The operator tips a popcorn kettle through 120° with one hand, clockwise as he would see it from the front. Design the rod between the pivot and his grip.

Datum: pivot axis; x right, z up, mm, kettle level. The rod is welded into an upright 9.5 mm hole through a hub 20 across. The other end carries a silicone grip, 85 long, with a blind socket 76 deep: bore 9, widening to 11 over the last 3. The grip must not pull off.

The ceiling is 200 above the axis and a pane 278 to the right. Tipping takes about 2.2 N m, and the hand should need less than 30 N. Staff may pull with 50 N in any direction at the grip's middle. Hot steam and oil all day; 1,500 a year.

I bend this from 9.5 mm cold-drawn stainless 304 rod, which fills the hub's hole and stands steam and oil.

The rod rises 41 mm from the axis and then leans right at 45°, with the grip starting 110 mm further on. The grip's end is then about 180 mm up, under the ceiling at 200; the same length straight up would reach 236 mm. Its sweep of 227 mm clears the pane by about 50 mm.

The grip's middle is 184 mm from the axis, so 2.2 N m needs 12 N. A 50 N pull there acts 176 mm from where the rod leaves the hub: 50 x 176 / 84.2 = 104 MPa, well under yield.

The bend's radius is 20 mm, about two diameters. The rod's tail stands 2 mm out below the hub; it is welded only there, so the bend keeps its cold-drawn strength. An upset bead at the far end, 11.5 mm across, snaps into the socket's wide end and holds the grip.

The part in FreeCAD (millimetres):

```python
"""Handle."""

import math

import FreeCAD as App
import Part
from FreeCAD import Vector

HANDLE_D, HANDLE_TAIL, HANDLE_RISE, HANDLE_ANGLE, HANDLE_BEND, HANDLE_REACH = 9.5, 12, 41, 45, 20, 110  # cold-drawn rod
GRIP_DEPTH = 76
BEAD_D = 11.5
BEAD_L = 3

ux, uz = math.cos(math.radians(HANDLE_ANGLE)), math.sin(math.radians(HANDLE_ANGLE))
reach = HANDLE_REACH + GRIP_DEPTH
end = Vector(reach * ux, 0, HANDLE_RISE + reach * uz)
half_bend = math.radians(90 - HANDLE_ANGLE) / 2
setback = HANDLE_BEND * math.tan(half_bend)  # corner to start of bend

tail = Vector(0, 0, -HANDLE_TAIL)
bend_start = Vector(0, 0, HANDLE_RISE - setback)
bend_mid = bend_start + Vector(HANDLE_BEND * (1 - math.cos(half_bend)), 0, HANDLE_BEND * math.sin(half_bend))
bend_end = Vector(setback * ux, 0, HANDLE_RISE + setback * uz)

path = Part.Wire([
    Part.LineSegment(tail, bend_start).toShape(),
    Part.Arc(bend_start, bend_mid, bend_end).toShape(),
    Part.LineSegment(bend_end, end).toShape(),
])
profile = Part.Wire(Part.makeCircle(HANDLE_D / 2, tail))
handle = path.makePipeShell([profile], True, False)

# upset bead that keeps the grip on
bead = Part.makeCylinder(BEAD_D / 2, BEAD_L, end, Vector(-ux, 0, -uz))

result = handle.fuse(bead).removeSplitter()
Part.show(result)
```
